The robot's two spray pods are pitched by hand when a site is set up: loosen the clamp, swing the pod, tighten again. The smooth roof offers no hold. Add one near the tail, for a push of about 50 N forward or back.

Work from a centre point on the roof, 32 mm in from its outer edge. The roof is flat 1.5 mm sheet. It ends 35 mm behind that point, and vent holes begin 103 mm ahead. Two M4 threads lie 26 mm ahead of and behind the point, 8 mm towards the outer side. The left pod is a mirror image of the right one, and I want a single part number for both. It sits outdoors and gets wet with disinfectant. 60 a year.

A hand needs an edge to push on, and the thin roof needs the push spread. I print a fin on a foot in PA12, which resists the wet and costs no tool at 60 a year.

The foot is 72 × 26 mm and 2 mm thick, and ends 1 mm short of the roof's rear edge. The fin stands 25 mm above it, 4 mm thick. Its rear edge is upright for pushing forward, and its front edge slopes. A 50 N push at the top is 50 × 27 mm = 1.4 N·m, which the screws, 52 mm apart, take with about 26 N.

On the mirrored pod the threads lie on the other side of the fin. The foot therefore has four 4.5 mm holes, at 8 mm on both sides, of which each pod uses two. Button heads there clear the fin by about 2 mm.

The model, in FreeCAD:

```python
"""Pod fin."""

import math
import FreeCAD as App
import Part
from FreeCAD import Vector

FIN_SCREW = 26
CLEAR = {3: 3.4, 4: 4.5, 5: 5.5, 6: 6.6, 8: 9}


def corners(length, width):
    return [(i * length / 2, j * width / 2) for i in (-1, 1) for j in (-1, 1)]


def outline(points):
    """A face through corners (u, v), or (u, v, radius) where they are rounded."""
    spots, stops, edges = [Vector(p[0], p[1], 0) for p in points], [], []
    for k, (point, here) in enumerate(zip(points, spots)):
        radius = point[2] if len(point) > 2 else 0
        if not radius:
            stops.append((here, None, here))
            continue
        back, on_ = (spots[k - 1] - here).normalize(), (spots[(k + 1) % len(spots)] - here).normalize()
        half = math.acos(back.dot(on_)) / 2
        reach = radius / math.tan(half)
        stops.append((here + back * reach, here + (back + on_).normalize() * (radius / math.sin(half) - radius), here + on_ * reach))
    for (start, middle, end), following in zip(stops, stops[1:] + stops[:1]):
        if middle is not None:
            edges.append(Part.Arc(start, middle, end).toShape())
        if (following[0] - end).Length > 1e-6:
            edges.append(Part.LineSegment(end, following[0]).toShape())
    return Part.Face(Part.Wire(edges))


def panel(u0, u1, v0, v1, radius=0):
    return outline([(u0, v0, radius), (u1, v0, radius), (u1, v1, radius), (u0, v1, radius)])


def along_y(face, y0, y1):
    """Extrudes an (x, z) sketch."""
    upright = face.rotated(Vector(0, 0, 0), Vector(1, 0, 0), 90)
    return upright.translated(Vector(0, y0, 0)).extrude(Vector(0, y1 - y0, 0))


def along_z(face, z0, z1):
    """Extrudes an (x, y) sketch."""
    return face.translated(Vector(0, 0, z0)).extrude(Vector(0, 0, z1 - z0))


def round_z(diameter, spots, z0, z1):
    return [Part.makeCylinder(diameter / 2, z1 - z0, Vector(x, y, z0)) for x, y in spots]


part = along_z(panel(-34, 38, -13, 13, 3), 0, 2)
part = part.fuse(along_y(outline([(-34, 2), (38, 2), (28, 27, 3), (-34, 27, 1)]), -2, 2)).removeSplitter()
part = part.cut(round_z(CLEAR[4], corners(2 * FIN_SCREW, 16), 0, 2))

result = part
Part.show(result)
```
